This is the rear body section of a servo motor, 85 mm square like the section in front, its corners hollowed to clear four M6 mounting bolts on a 100 mm circle. Stations are in mm behind its front joint; 90° is up.
- Front: enters a 78 mm bore, 5.5 deep, with a 75 × 1.5 O-ring; 3 mm dowel at x −39, y 15.5.
- Rear, station 66: cover spigot 77.94 × 5; M3 screws at radius 43.5, at 30°, 150°, 210°, 330°.
- M4 × 75 screws pass through at 60°, 120°, 240°, 300°, same radius.
- Two connectors, 25 mm square, on top at 42.7 height, stations 13.5 and 42.5; M3 at ±9.9, outside their seals.
- Encoder: 50 mm, stations 9.5 to 39.5. Its arm is screwed (M3) at radius 30.5, 0° and 180°, station 3.
- Earth lugs: M3 inside and outside.
- Socket holder: M3 at radius 33.3, 44°, station 41.5.
- Brake dust stays in front; a 12 mm shaft and seven leads with 9.4 × 4.7 plugs pass.
- IP41; 5,000 a year.

Many seats at different depths suit a casting. A gravity die in A356 gives them with 0.75° of draft outside, and machining then touches only joints, seats and holes.

A 4.5 mm wall inside the front spigot stops the dust. Its 13.5 mm opening clears the shaft by 0.75 mm. A curved window, 7.4 mm wide over 48°, lets the plugs through and is closed by a grommet afterwards.

Bosses on the wall carry the arm and the earth lug, spot-faced at station 3. A rib cast along the bore reaches station 41.5 for the socket holder.

The top is milled flat, with a 16 mm port under each connector. The connector screws stand outside the seals, so their holes are blind: 5.2 mm deep, leaving about 0.8 mm to the inside.

The front groove's floor is 75.7 mm in diameter, which squeezes the 1.5 mm cord by about 23 %. The outer earth screw gets a bare, milled 7 mm seat.

The model, in CadQuery:

```python
"""Encoder housing. z runs rearward from its front joint and y is up; a name in _AT counts from the motor's flange face, 148.5 mm in front of that joint."""

from math import cos, radians, sin, tan
import cadquery as cq

FRAME = 85
HALF = FRAME / 2
FLAT_END, COVE = 27, 29  # where a flat meets its flank, and where two flanks meet
EDGE_R, COVE_R = 3.5, 6
ENCODER_HOUSING_AT = 148.5
COVER_AT = 214.5
ENCODER_HOUSING_L = COVER_AT - ENCODER_HOUSING_AT
STOCK = 1
HOUSING_DRAFT = 0.75
LEAD_IN = 0.4
REGISTER_D, REGISTER_PLAY = 78, 0.06
SPIGOT_D = REGISTER_D - REGISTER_PLAY
CAST_SPIGOT_R = REGISTER_D / 2 + STOCK
SPIGOT_L = 5
SOCKET_DEPTH = 5.5
SEAL_ROOT_D, SEAL_GROOVE_W, SEAL_FROM_FACE = 75.7, 2.2, 1.2
REAR_SCREW_R = 43.5
UPPER_LOBES, SIDE_LOBES = (60, 120, 240, 300), (30, 150, 210, 330)
M4_CLEAR = 4.5
TAP_DRILL = {2.5: 2.05, 3: 2.5, 4: 3.3, 5: 4.2}
PIN_SLIP = 3.1
PIN_X = 39
PIN_Y = 15.5
DOWEL = (-PIN_X, PIN_Y)
PIN_HOLE_DEPTH = 4
PIN_MOUTH = 0.3
WINDOW_FROM, WINDOW_ARC, WINDOW_W = 66, 48, 7.4
WALL_WINDOW_R = 32.1
WALL_T = 4.5
WALL_Z = WALL_T - SPIGOT_L
WALL_OPENING_D, WALL_BOSS_Z, BOSS_ROOT_R = 13.5, 3, 35.2
ARM_SCREW_R = 30.5
BOSS_W, BOSS_SEAT_D = 8.5, 12
EARTH_BOSS_R, EARTH_BOSS_ANGLE = ARM_SCREW_R, 152
HOLDER_AT = 190
RIB_R, RIB_ANGLE, RIB_THREAD_L = 33.3, 44, 6
PAD_W, PAD_L, PAD_Y = 30.5, 57.5, 42.7
POWER_AT, SIGNAL_AT = 162, 191
PORT_D, PORT_WALL = 16, 9
FOOT_HOLES = 19.8
EARTH_Y = 19.5
EARTH_AT = 197
EARTH_SEAT_X = 41.6
EARTH_SEAT_D = 7


def polar(r, angle):
    return r * cos(radians(angle)), r * sin(radians(angle))


def around(r, angles):
    return [polar(r, a) for a in angles]


def level(z):
    return cq.Workplane("XY", origin=(0, 0, z))


def turned(*points):
    """A round piece, from half of its section as (radius, z) corners."""
    return cq.Workplane("XZ").polyline(points).close().revolve(360, (0, 0, 0), (0, 1, 0))


def drilled(places, d, depth, mouth=0, opened=None):
    """Holes that go down from the points of a workplane and end in a 140 degree point; opened = (size, length) taps or reams them."""
    top = opened[0] if opened else d
    wall = [(top / 2, -opened[1]), (d / 2, -opened[1])] if opened else []
    entry = [(top / 2 + mouth, 0), (top / 2, -mouth)] if mouth else [(top / 2, 0)]
    hole = turned((0, 0), *entry, *wall, (d / 2, -depth), (0, -depth - d / 2 * tan(radians(20)))).val()
    return places.eachpoint(lambda loc: hole.moved(loc), True)


def turned_by(points, angle):
    c, s = polar(1, angle)
    return [(x * c - y * s, x * s + y * c) for x, y in points]


def body_section():
    """The body's section: a square whose corners are hollowed to clear the mounting bolts."""
    corner = [(HALF, FLAT_END), (COVE, COVE), (FLAT_END, HALF)]
    points = [p for angle in range(0, 360, 90) for p in turned_by(corner, angle)]
    return (
        cq.Sketch()
        .polygon([*points, points[0]])
        .vertices(">X or <X or >Y or <Y")
        .fillet(EDGE_R)
        .reset()
        .vertices(cq.selectors.BoxSelector((-COVE - 1, -COVE - 1, -1), (COVE + 1, COVE + 1, 1)))
        .fillet(COVE_R)
        .reset()
    )


def window(r, z, width=WINDOW_W):
    """The curved slot through which the leads pass a wall."""
    start, end = WINDOW_FROM, WINDOW_FROM + WINDOW_ARC
    middle = (start + end) / 2
    inner, outer = r - width / 2, r + width / 2
    (x0, y0), (x1, y1) = polar(r, start), polar(r, end)
    dx0, dy0 = polar(width / 2, start - 90)
    dx1, dy1 = polar(width / 2, end + 90)
    return (
        level(z)
        .moveTo(*polar(outer, start))
        .threePointArc(polar(outer, middle), polar(outer, end))
        .threePointArc((x1 + dx1, y1 + dy1), polar(inner, end))
        .threePointArc(polar(inner, middle), polar(inner, start))
        .threePointArc((x0 + dx0, y0 + dy0), polar(outer, start))
        .close()
    )


def spigot_cut():
    """What the lathe takes off the front joint face and its sealed spigot."""
    r, root = SPIGOT_D / 2, SEAL_ROOT_D / 2
    a, b = SEAL_FROM_FACE, SEAL_FROM_FACE + SEAL_GROOVE_W
    return turned(
        (60, 0), (r, 0), (r, -a), (root, -a), (root, -b), (r, -b),
        (r, -SPIGOT_L + LEAD_IN), (r - 2 * LEAD_IN, -SPIGOT_L - LEAD_IN), (60, -SPIGOT_L - LEAD_IN),
    )


def socket_cut(face):
    """What the lathe takes off the rear joint face and its register bore."""
    r = REGISTER_D / 2
    return turned(
        (60, face), (r + LEAD_IN, face), (r, face - 2 * LEAD_IN), (r, face - SOCKET_DEPTH),
        (30, face - SOCKET_DEPTH), (30, face + 1), (60, face + 1),
    )


COVER_THREAD_L = 7
EARTH_THREAD_L = 6.3
FOOT_THREAD_L = 4.4
FOOT_DRILL_L = 5.2
WALL_BOSSES = [(ARM_SCREW_R, 0), (ARM_SCREW_R, 180), (EARTH_BOSS_R, EARTH_BOSS_ANGLE)]
PORTS = [POWER_AT - ENCODER_HOUSING_AT, SIGNAL_AT - ENCODER_HOUSING_AT]
FOOT_SCREWS = [(x * FOOT_HOLES / 2, y * FOOT_HOLES / 2) for x in (-1, 1) for y in (-1, 1)]


def encoder_housing_casting():
    end = ENCODER_HOUSING_L + STOCK
    casting = level(-STOCK).placeSketch(body_section()).extrude(ENCODER_HOUSING_L + 2 * STOCK, taper=HOUSING_DRAFT)
    casting = casting.union(turned((0, -SPIGOT_L), (CAST_SPIGOT_R, -SPIGOT_L), (CAST_SPIGOT_R + 0.2, 0), (0, 0)))
    # Pad for the receptacles
    casting = casting.union(
        level(-STOCK)
        .center(0, PAD_Y + STOCK + 0.8 - 6 / 2)
        .rect(PAD_W + 0.6, 6)
        .extrude(PAD_L + STOCK, taper=HOUSING_DRAFT)
    )
    # Room for the encoder, behind a wall that keeps brake dust out
    room = turned(
        (0, -SPIGOT_L), (WALL_OPENING_D / 2, -SPIGOT_L), (WALL_OPENING_D / 2 + 0.3, WALL_Z),
        (36.8, WALL_Z), (37.7, end), (0, end),
    )
    casting = casting.cut(room.edges("%CIRCLE").edges(cq.selectors.RadiusNthSelector(2)).fillet(0.8))
    for r, angle in WALL_BOSSES:
        casting = casting.union(
            cq.Workplane("XY", origin=(*polar((r + BOSS_ROOT_R) / 2, angle), WALL_Z - STOCK))
            .slot2D(BOSS_ROOT_R - r + BOSS_W, BOSS_W, angle)
            .extrude(WALL_BOSS_Z - WALL_Z + 2 * STOCK, taper=4)
        )
    # Rib that carries the socket holder
    casting = casting.union(
        cq.Workplane("XY", origin=(*polar(RIB_R + 2, RIB_ANGLE), WALL_Z - 0.4))
        .slot2D(4 + BOSS_W, BOSS_W, RIB_ANGLE)
        .extrude(HOLDER_AT - ENCODER_HOUSING_AT - WALL_Z + 0.4, taper=1)
    )
    return casting.cut(window(WALL_WINDOW_R, WALL_Z).extrude(-WALL_T, taper=4))


def make_encoder_housing():
    top = cq.Plane(origin=(0, PAD_Y, 0), xDir=(-1, 0, 0), normal=(0, 1, 0))
    front = cq.Plane(origin=(*DOWEL, 0), xDir=(1, 0, 0), normal=(0, 0, -1))
    side = cq.Workplane("YZ", origin=(EARTH_SEAT_X, EARTH_Y, EARTH_AT - ENCODER_HOUSING_AT))
    bosses = [polar(*boss) for boss in WALL_BOSSES]

    housing = encoder_housing_casting().cut(spigot_cut()).cut(socket_cut(ENCODER_HOUSING_L))
    housing = housing.cut(cq.Workplane(top).rect(2 * PAD_W, 3 * PAD_L).extrude(3))
    housing = housing.cut(
        cq.Workplane(top).pushPoints([(0, port) for port in PORTS]).circle(PORT_D / 2).extrude(-PORT_WALL)
    )
    # The feet's screws stand outside their O-rings, so their holes are blind
    feet = cq.Workplane(top).pushPoints([(x, port + y) for port in PORTS for x, y in FOOT_SCREWS])
    housing = housing.cut(drilled(feet, TAP_DRILL[3], FOOT_DRILL_L, opened=(3, FOOT_THREAD_L)))
    housing = housing.cut(
        level(0).pushPoints(around(REAR_SCREW_R, UPPER_LOBES)).circle(M4_CLEAR / 2).extrude(100, both=True)
    )
    # Seats for the torque arm and the earth lug
    housing = housing.cut(level(WALL_BOSS_Z).pushPoints(bosses).circle(BOSS_SEAT_D / 2).extrude(2 * STOCK))
    housing = housing.cut(level(0).pushPoints(bosses).circle(3 / 2).extrude(100, both=True))
    rib = level(HOLDER_AT - ENCODER_HOUSING_AT).pushPoints([polar(RIB_R, RIB_ANGLE)])
    housing = housing.cut(drilled(rib, TAP_DRILL[3], RIB_THREAD_L + 1.5, opened=(3, RIB_THREAD_L)))
    lobes = level(ENCODER_HOUSING_L).pushPoints(around(REAR_SCREW_R, SIDE_LOBES))
    housing = housing.cut(drilled(lobes, TAP_DRILL[3], COVER_THREAD_L + 2, opened=(3, COVER_THREAD_L)))
    dowel = cq.Workplane(front).pushPoints([(0, 0)])
    housing = housing.cut(drilled(dowel, PIN_SLIP, PIN_HOLE_DEPTH, PIN_MOUTH))
    # Bare seat and thread for the outer earth screw
    housing = housing.cut(side.circle(EARTH_SEAT_D / 2).extrude(2))
    earth = side.pushPoints([(0, 0)])
    return housing.cut(drilled(earth, TAP_DRILL[3], EARTH_THREAD_L + 1, opened=(3, EARTH_THREAD_L)))


result = make_encoder_housing()
```
